An aluminium plate, 100 x 180 x 20 mm, carries the power semiconductors of an induction heater. Design the water passage inside it; the water must never touch the aluminium, which would corrode. One per machine, 200 a year.

Origin: middle of the plate's underside, x right, y back. A groove for the passage can be milled from below. Keep clear of the screws: semiconductors at x = ±13, y = -10, 24 and 58; plate and board at x = ±42 to ±44; rectifier and thermostat at y = -56, x = -10, 16 and 40.

Water comes from a manifold 78 mm behind the plate, by a hose that drops from above at x = -28. It leaves by a hose running straight back at x = 28. Both hoses end in brass tails with a 6 mm spigot, 3 mm long.

Heat: 220 W (estimate). Flow: about 1.4 L/min at up to 35 °C. Pressure: 0.6 MPa.

One unbroken copper tube keeps the water off the aluminium and has no joint inside the plate. It is bent from 8 x 0.9 mm tube and lies at half the plate's thickness.

Its two legs run at x = ±28, between the semiconductor screws and the outer rows, and cross over at y = -69, in front of the rectifier's screw. That puts about 360 mm of tube in the plate. At 1.4 L/min the water warms by 220 / (4186 x 0.0233) = 2.3 K.

All three bends have a radius of 16 mm, so one bending tool does them. The outside stretches by 4 / 16 = 25%, which soft copper takes.

The outlet ends 6 mm behind the plate, so its tail stands clear of the aluminium. The inlet turns up behind the plate to meet its hose from above. The 6.2 mm bore leaves 0.1 mm round the spigots for the braze. At 0.6 MPa the wall carries 0.6 x 3.1 / 0.9 = 2.1 MPa.

The model, in FreeCAD:

```python
"""Cooling tube. Keeps the water off the aluminium."""

import FreeCAD as App
import Part
from FreeCAD import Vector

COLD_L = 180
COLD_T = 20
COOLING_X, COOLING_FRONT, COOLING_D, COOLING_WALL, COOLING_R = 28, -69, 8, 0.9, 16  # copper tube, from the plate's middle
COOLING_STUB = 6
COOLING_KNEE = 20
COOLING_RISE = 30
Y = Vector(0, 1, 0)
SIDES = (1, -1)
COOLING_WAY = [Vector(COOLING_X, COLD_L / 2 + COOLING_STUB, COLD_T / 2),
               *[Vector(s * COOLING_X, COOLING_FRONT, COLD_T / 2) for s in SIDES],
               *[Vector(-COOLING_X, COLD_L / 2 + COOLING_KNEE, COLD_T / 2 + z) for z in (0, COOLING_RISE)]]  # from outlet to inlet


def cooling_path(way=COOLING_WAY):
    edges = []
    start = way[0]
    for before, corner, after in zip(way, way[1:], way[2:]):
        u = (before - corner).normalize()
        v = (after - corner).normalize()
        bend_start = corner + u * COOLING_R
        bend_end = corner + v * COOLING_R
        # the bends are all square
        middle = corner + (u + v) * COOLING_R - (u + v).normalize() * COOLING_R
        edges.append(Part.LineSegment(start, bend_start).toShape())
        edges.append(Part.Arc(bend_start, middle, bend_end).toShape())
        start = bend_end
    edges.append(Part.LineSegment(start, way[-1]).toShape())
    return Part.Wire(edges)


def sweep(radius, path):
    profile = Part.Wire([Part.makeCircle(radius, COOLING_WAY[0], Y)])
    return path.makePipeShell([profile], True, False)


path = cooling_path()
tube = sweep(COOLING_D / 2, path).cut(sweep(COOLING_D / 2 - COOLING_WALL, path))

result = tube
Part.show(result)
```
